- Ties an upright post to the side rail of a small tracked robot.
- The rail is 24 mm high. The post, also 24 mm wide, stands on its top edge, and their outer faces are flush.
- Datum: the rail's mid-height, on the post's centre line.
- M4 screws into the rail at 8 mm either side and 8 mm up; into the post at 20 and 36 mm up, on the centre line.
- A track wheel, 100 mm up and 8 mm ahead of the centre line, pulls the post down with up to 31 N. A cross beam keeps the post from leaning sideways.
- Pupils take the joint apart often and reuse the pieces with other parts on an 8 mm grid.
- Quantity: 4,000 a year, for indoor use.

The plate only has to bridge the seam between rail and post, 12 mm above the datum. The wheel's pull gives 31 × 8 = 248 N mm. Across a 24 × 2 mm section that is 248 / 192 = 1.3 MPa, and about twice that through a row of three holes, so 2 mm sheet is plenty.

I make it as wide as the post and 52 mm long, from the rail's lower edge to 4 mm past the upper screw. Four holes would do the job, but pupils will reuse the plate. It therefore has three columns 8 mm apart and six rows, three over the rail and three over the post, with a 12 mm step across the seam.

Laser cutting 6061 needs no tool, and extra holes cost only seconds. The corners are rounded 1 mm, and the plate is tumbled and anodised red.

CAD program (CadQuery, mm):

```python
"""Joining plate."""

import cadquery as cq

GRID = 8
HOLE = 4.2
SHEET = 2
CORNER = 2
BEAM_W = 24
JOINING_ROWS = (-GRID, 0, GRID, 2.5 * GRID, 3.5 * GRID, 4.5 * GRID)
JOINING_L = JOINING_ROWS[-1] - JOINING_ROWS[0] + GRID


def spread(count, pitch):
    """Places at an even pitch, centred on zero."""
    return [(k - (count - 1) / 2) * pitch for k in range(count)]


result = (
    cq.Workplane("XY")
    .center(0, (JOINING_ROWS[0] + JOINING_ROWS[-1]) / 2)
    .rect(BEAM_W, JOINING_L)
    .extrude(SHEET)
    .edges("|Z")
    .fillet(CORNER / 2)
    .cut(
        cq.Workplane("XY")
        .pushPoints([(x, y) for y in JOINING_ROWS for x in spread(3, GRID)])
        .circle(HOLE / 2)
        .extrude(SHEET)
    )
)
```
